Each suspension pivot of our tracked robot needs a cover that keeps mud and grit off the greased joint. There are eight pivots a robot, 480 a year.

The cover fastens to the swinging arm's round boss, 80 mm across, with four M6 threads, 11 mm deep, on a 56 mm circle. Take the boss's outer face as datum. A bronze bush's flange stands 2.9 mm proud of it and is 40 mm across. Beyond that comes the head of the fixed pivot pin, 37 mm across, whose top is 6 mm above the datum.

The arm swings up to 19° round the pin, so your part moves while the pin's head stands still. They must not touch. Stones and kerbs will hit it; otherwise it carries nothing.

The cap is a round lid with a pocket, so it is turned from aluminium 6061, drilled and black anodised against wet grit.

Its pocket is 6.4 mm deep, which leaves 0.4 mm over the pin's still head. It is 40.4 mm wide, so it slips over the bush's flange with 0.2 mm all round and is centred by it while the screws go in.

Overall thickness is 10 mm. That leaves a 3.6 mm floor over the pin, and a full 10 mm under the four screws. M6 × 20 screws then reach 10 mm into the boss and stop 1 mm short of the thread's end.

Kerbs set that floor. An 8 mm cap would leave only 1.6 mm, and about 1.3 kN on its middle, just under half the weight of the 280 kg robot, would bend it through the 0.4 mm and onto the head. At 3.6 mm it is (3.6 / 1.6)³ = 11.4 times as stiff, so the robot's whole weight, 2.75 kN, bends it 0.4 × 2.75 / 1.3 / 11.4 = 0.07 mm.

The outside matches the boss at 80 mm, so no ledge gathers mud, and a 1 mm chamfer takes off the sharp edge.

CAD program (FreeCAD, mm):

```python
"""Pivot cap."""

import FreeCAD as App
import Part
from FreeCAD import Vector
from math import cos, radians, sin


def polar(length, angle):
    return length * cos(radians(angle)), length * sin(radians(angle))


def bolt_circle(diameter, count, first=0):
    return [polar(diameter / 2, first + 360 * k / count) for k in range(count)]


CLEAR = {3: 3.4, 4: 4.5, 5: 5.5, 6: 6.6, 8: 9, 10: 11, 16: 18}
PIVOT_CAP = (80, 56, 6)
CAP_T = 10  # leaves a floor of 3.6 over the pin's head, against kerbs


def turned(*profile):
    """Revolves (diameter, height) corners about the Z axis."""
    points = [Vector(d / 2, 0, z) for d, z in profile]
    half = Part.Face(Part.makePolygon(points + points[:1]))
    return half.revolve(Vector(0, 0, 0), Vector(0, 0, 1), 360)


def holes(z, points, diameter, depth):
    """Holes that enter at height z and go down."""
    return [Part.makeCylinder(diameter / 2, depth, Vector(x, y, z - depth)) for x, y in points]


sizes = PIVOT_CAP
room_d = 40.4
room = 6.4

diameter, pcd, thread = sizes
lid = turned((0, room), (room_d, room), (room_d, 0), (diameter, 0), (diameter, CAP_T - 1), (diameter - 2, CAP_T), (0, CAP_T))
lid = lid.cut(holes(CAP_T, bolt_circle(pcd, 4), CLEAR[thread], CAP_T))

result = lid.removeSplitter()
Part.show(result)
```
